A toothed belt raises and lowers the vertical arm of a measuring machine. This part hangs below a plate on top of the arm and ties the arm to the belt.
- Plate above: 20 thick, with two 6.6 holes, 18 apart across the belt's width, on a line 10 behind the belt's back face.
- Belt: 25 wide, running vertically, with its flat back toward this part.
- On the toothed side is a grooved clamp plate, 70 high and 50 wide, centred 37 below the plate above. It has four M5 threads, 40 apart along the belt and 38 across it.
- Pull along the belt: up to 1.1 kN, either way.
- The belt must come out without taking the arm apart.
- Four a year.

A plain block does this, so I saw it from 20 by 50 aluminium bar, 72 long, drill it in a jig, tumble and anodise it. The width matches the clamp plate, and the length backs the clamp's full 70.

Four 5.5 holes go right through for the M5 screws, which are reached from behind. At 19 either side of the middle they pass clear of the 25 belt, so undoing them frees it.

Two M6 threads, 12 deep in the top, take the screws from the plate above. The belt pulls about 11 in front of them, so the block tries to tip about its edge. Together they hold 1,100 x (11 + 10) / 10 = 2.3 kN, or 1.2 kN each, which is light for an M6. The threads end above the upper clamp screws.

CAD program (build123d, mm):

```python
"""Belt anchor. Its foot lies at z = 0 and the plate above at z = 72, so the clamp's middle, 37 below that plate, is at z = 35."""

from build123d import *

CLEAR = {3: 3.4, 4: 4.5, 5: 5.5, 6: 6.6, 8: 9, 10: 11, 12: 13.5, 16: 18, 20: 22}
ANCHOR = (20, 50, 72)
CLAMP_Z = 35
CLAMP_SCREWS = (40, 38)
ANCHOR_SCREWS = [(0, -9), (0, 9)]


def oblong(length, width, radius=0, at=(0, 0)):
    with BuildSketch() as sketch:
        with Locations(at):
            RectangleRounded(length, width, radius) if radius else Rectangle(length, width)
    return sketch.sketch


def corners(pitches, at=(0, 0)):
    return [(at[0] + i * pitches[0] / 2, at[1] + j * pitches[1] / 2) for i in (-1, 1) for j in (-1, 1)]


def level(z):
    return Plane.XY.offset(z)


def drill(diameter, spots=((0, 0),), plane=Plane.XY, depth=None):
    """Holes into the face that the plane lies on; right through if no depth is given."""
    with Locations(*[plane.location * Pos(*spot) for spot in spots]):
        if depth:
            Cylinder(diameter / 2, depth, align=(Align.CENTER, Align.CENTER, Align.MAX), mode=Mode.SUBTRACT)
        else:
            Hole(diameter / 2)


with BuildPart() as anchor:
    extrude(oblong(*ANCHOR[:2]), ANCHOR[2])
    drill(6, ANCHOR_SCREWS, level(ANCHOR[2]), 12)
    drill(CLEAR[5], corners(CLAMP_SCREWS[::-1], (0, CLAMP_Z)), Plane.YZ)

result = anchor.part
```
